Two of these pieces, face to face, grip a 16 mm carbon arm tube of a small quadcopter between two flat plates, which 22 mm posts hold apart with the tube's axis midway. The posts are hexagons of 5.5 mm across flats, 14 mm to either side of the axis with a corner toward the tube, and must not turn while their screws are tightened; at half of the places a 3 mm pin crosses tube and clamp at right angles to the plates. The rotor's thrust loads one place with up to 70 N, the grip must stay well above that, and 640 pieces are needed a year.

The grip has to come from the plates, since there is no room for screws of its own. Each half is 10.8 mm tall, and a pair on the tube stands 22.3 mm high with a 0.7 mm gap between the halves. The screws pull the plates down those last 0.3 mm, which presses each pair with an estimated 300 N.

The back bears on an 8 mm wide crown and falls away by 0.3 mm to the sides, so the force passes over the tube. V-shaped notches 1.5 mm deep slide down over the posts' corners and keep them from turning. Every half has the 3.1 mm pin hole, so one piece serves all places.

It is PA12, printed from powder with the bore upright so that it comes out round. Printing scatters by more than the take-up allows, so the halves are gauged on a tube and paired.

CAD program (OpenSCAD, mm):

```openscad
// Arm clamp. One half of a tube clamp, under the tube, which runs along x. It slides down between two hexagon posts, and keeps them from turning.

$fn = 96;

LEAD_IN = 0.4;
POST_Y = 14;
POST_AF = 5.5;
POST_L = 22;
TAKE_UP = 0.3;  // the clamps stand this much taller than the posts: the screws spring the plates down to the posts, which puts about 300 N on each clamp
PLATE_GAP = POST_L + TAKE_UP;
CLAMP_T = 8;
CLAMP_W = 24.6;
CLAMP_SLIT = 0.7;
CLAMP_CROWN = 8;
CLAMP_RELIEF = 0.3;  // the plate bears on the middle of a clamp's back
PIN_D = 3;
KEY_PLAY = 0.1;
TUBE_D = 16;

eps = 0.01;

back = -PLATE_GAP / 2;
side = CLAMP_W / 2;

module body() {
    half = [
        [CLAMP_CROWN / 2, back],
        [side, back + CLAMP_RELIEF],
        [side, -CLAMP_SLIT / 2]
    ];
    rotate([90, 0, 90])
        linear_extrude(CLAMP_T, center = true)
            polygon(concat(half, [for (i = [2:-1:0]) [-half[i][0], half[i][1]]]));
}

// tube bore along x, chamfered at both ends
module bore() {
    r = TUBE_D / 2;
    end = CLAMP_T / 2;
    rotate([0, 90, 0])
        rotate_extrude()
            polygon([
                [0, -end - eps],
                [r + LEAD_IN + eps, -end - eps],
                [r, -end + LEAD_IN],
                [r, end - LEAD_IN],
                [r + LEAD_IN + eps, end + eps],
                [0, end + eps]
            ]);
}

module post() {
    rotate([0, 0, 30])
        cylinder(r = (POST_AF + KEY_PLAY) / 2 / cos(30), h = -back + eps, $fn = 6);
}

difference() {
    body();
    bore();
    for (y = [POST_Y, -POST_Y])
        translate([0, y, back - eps])
            post();
    translate([0, 0, back - eps])
        cylinder(d = PIN_D + KEY_PLAY, h = -back + eps);
}
```
